- Holds a spray atomiser's hanging rod under a drone's motor pod. The rod must give way when it strikes a crop or the ground, and come back upright.
- Datum: the pod's flat underside (z = 0), on the rod's axis.
- Pod: M3 inserts at y = ±16.5; a 3 mm lead comes out on the axis.
- Rod: tube 15.9 mm outside, 160 mm long, its top end at z = -14. An M3 bolt crosses it along y, 12 mm below that end. The lead runs down inside.
- An 8 mm hose comes down at x = -22.
- Hanging mass 0.2 kg, at up to 3.3 g: 6.5 N.
- Sun, cold mornings, crop chemicals, steady vibration.
- 6,000 a year, four per drone.

A rigid socket would pass each knock on to the pod, and a sprung hinge adds parts that clog. I make the root itself the spring: one silicone moulding, which stays soft in cold and sun.

A flange 26 x 42 mm and 4 mm thick is screwed to the pod, with washers under the heads so that they don't pull through. Below it a sleeve 42 mm long overall tapers from 24 to 22.5 mm for release. The rod fills its lower 28 mm, in a bore 0.4 mm undersize that grips it. The cross bolt passes 16 mm above the sleeve's end and carries the pull.

Between flange and rod end, 10 mm of sleeve has no rod inside. That is where it bends. The 11.9 mm bore there passes the lead and leaves a ledge for the rod's end. How far the rod sways in flight has to be tested.

The part in FreeCAD (millimetres):

```python
"""Nozzle root. Yields when the rod is knocked. z = 0 on the pod cover."""

import math
import FreeCAD as App
import Part
from FreeCAD import Vector

DRAFT = 1
CLEAR = {3: 3.4, 4: 4.5, 5: 5.5, 6: 6.6}  # clearance holes
BOOT_D = 23
BOOT_L = 42
BOOT_FLANGE = (26, 42)
BOOT_FLANGE_T = 4
BOOT_SCREW_Y = 16.5
BOOT_NECK = 14
ROD_D = 15.875
ROD_BOLT = 12
BOOT_GRIP = 0.4

DOWN = Vector(0, 0, -1)


def narrowing(length):
    """How far a drafted side comes in over a length."""
    return length * math.tan(math.radians(DRAFT))


def oblong(x, y, r, z):
    """The outline from -x to x and -y to y at height z, with corners of radius r."""
    arcs = []
    for sx, sy, start in [(1, 1, 0), (-1, 1, 90), (-1, -1, 180), (1, -1, 270)]:
        centre = Vector(sx * (x - r), sy * (y - r), z)
        angles = [math.radians(start + a) for a in (0, 45, 90)]
        arcs.append([centre + Vector(r * math.cos(a), r * math.sin(a), 0) for a in angles])
    edges = []
    for arc, following in zip(arcs, arcs[1:] + arcs[:1]):
        edges.append(Part.Arc(*arc).toShape())
        edges.append(Part.LineSegment(arc[2], following[0]).toShape())
    return Part.Wire(edges)


x, y = BOOT_FLANGE[0] / 2, BOOT_FLANGE[1] / 2
d = narrowing(BOOT_FLANGE_T)
flange = Part.makeLoft([oblong(x, y, 11, 0), oblong(x - d, y - d, 11 - d, -BOOT_FLANGE_T)], True, True)

r = (BOOT_D + 1) / 2
boot = flange.fuse(Part.makeCone(r, r - narrowing(BOOT_L), BOOT_L, Vector(0, 0, 0), DOWN)).removeSplitter()

boot = boot.cut(Part.makeCylinder((ROD_D - BOOT_GRIP) / 2, BOOT_L - BOOT_NECK, Vector(0, 0, -BOOT_L)))
r = (ROD_D - 4) / 2
boot = boot.cut(Part.makeCone(r, r - narrowing(BOOT_NECK), BOOT_NECK, Vector(0, 0, -BOOT_NECK)))
for s in (1, -1):
    boot = boot.cut(Part.makeCylinder(CLEAR[3] / 2, BOOT_FLANGE_T + 2, Vector(0, s * BOOT_SCREW_Y, 1), DOWN))
boot = boot.cut(Part.makeCylinder(CLEAR[3] / 2, 2 * BOOT_D, Vector(0, -BOOT_D, -BOOT_NECK - ROD_BOLT), Vector(0, 1, 0)))

result = boot
Part.show(result)
```
